- A robot's wrist turns on this fixed hub, which also anchors the flexible gear of the wrist's reducer.
- Datum: a flat pad inside one fork cheek, with a 45 H7 rim 1 mm high. The cheek can be reached from outside.
- Bearing: 45 × 55 × 6 mm, from 1 to 7 mm off the pad. Its outer ring is pressed into the wrist.
- Gear: a 24 mm boss whose face lies 3 mm off the pad, with eight holes for M2.5 on a 19 mm circle. From 5 mm off the pad its cup is 36.2 mm across and flexes as it works.
- A 10 mm shaft passes through the centre. A 10 × 14 × 3 mm seal must keep the grease on the gear's side.
- Loads: 12 N m from the gear, about 300 N radial at the bearing.
- 1,500 a year.

Bearing, gear and seal share 7 mm of length, so they nest. The hub is a C45 ring of 44.99 mm: its first millimetre sits in the pad's rim and centres it, and the other six carry the bearing, whose inner ring slides on.

From the gear's side a 38 mm recess leaves 0.9 mm round the flexing cup. A 24 mm pilot, 1.2 mm deep, centres the boss, and a 14 mm bore takes the seal. Bearing seat, pilot and seal bore are turned in one chucking, since any offset between them would load the gear.

The remaining web holds both screw circles. Eight M2.5 threads take the boss: 8 × 1,400 N × 0.15 × 9.5 mm gives 16 N m of friction, against 12. Six M3 threads on a 30 mm circle, where the web is 4.2 mm thick, take screws from outside the cheek. A film of oil keeps rust off and leaves the fits their size. It must be cleaned off the boss and its seat before they are screwed together: with oil between them friction falls to about 0.1, and the eight screws would hold only 10.6 N m.

The part in FreeCAD (millimetres):

```python
"""J5 hub, on which the wrist turns. The pad's face is z = 0, and the gear lies toward -z."""

import math
import FreeCAD as App
import Part
from FreeCAD import Vector

EDGE = 0.3  # broken edge of turned pieces


def polar(radius, angle):
    return radius * math.cos(math.radians(angle)), radius * math.sin(math.radians(angle))


def circle_of(diameter, count, start=0):
    return [polar(diameter / 2, start + 360 * k / count) for k in range(count)]


def holes(points, size, depth):
    return [Part.makeCylinder(size / 2, depth, Vector(x, y, -depth)) for x, y in points]


J5_RIM = 1
J5_BOSS = (24, -5.5, -3)
J5_BOSS_SCREWS = circle_of(19, 8, 22.5)
J5_HUB_SCREWS = circle_of(30, 6)
BEARINGS = {"6709": (45, 55, 6)}
SEALS = {"Input": (10, 14, 3)}
J5_HUB_END, J5_HUB_WEB = -J5_RIM - BEARINGS["6709"][2], -4.2

outer = (BEARINGS["6709"][0] - 0.01) / 2
recess = 38 / 2
boss = J5_BOSS[0] / 2
bore = SEALS["Input"][1] / 2

# Half section as (radius, z), with each standing edge broken
outside = [
    (outer - EDGE, J5_HUB_END),
    (outer, J5_HUB_END + EDGE),
    (outer, -EDGE),
    (outer - EDGE, 0),
]
inside = [
    (recess + EDGE, J5_HUB_END),
    (recess, J5_HUB_END + EDGE),
    (recess, J5_HUB_WEB),
    (boss + EDGE, J5_HUB_WEB),
    (boss, J5_HUB_WEB + EDGE),
    (boss, J5_BOSS[2]),
    (bore + EDGE, J5_BOSS[2]),
    (bore, J5_BOSS[2] + EDGE),
    (bore, -EDGE),
    (bore + EDGE, 0),
]
points = [Vector(r, 0, z) for r, z in outside + inside[::-1]]
half_section = Part.Face(Part.makePolygon(points + points[:1]))
piece = half_section.revolve(Vector(0, 0, 0), Vector(0, 0, 1), 360)

# Tapped holes, all through the web
J5_HUB_CUTS = holes(J5_HUB_SCREWS, 3, 5.3) + holes(J5_BOSS_SCREWS, 2.5, 4)

result = piece.cut(J5_HUB_CUTS)
Part.show(result)
```
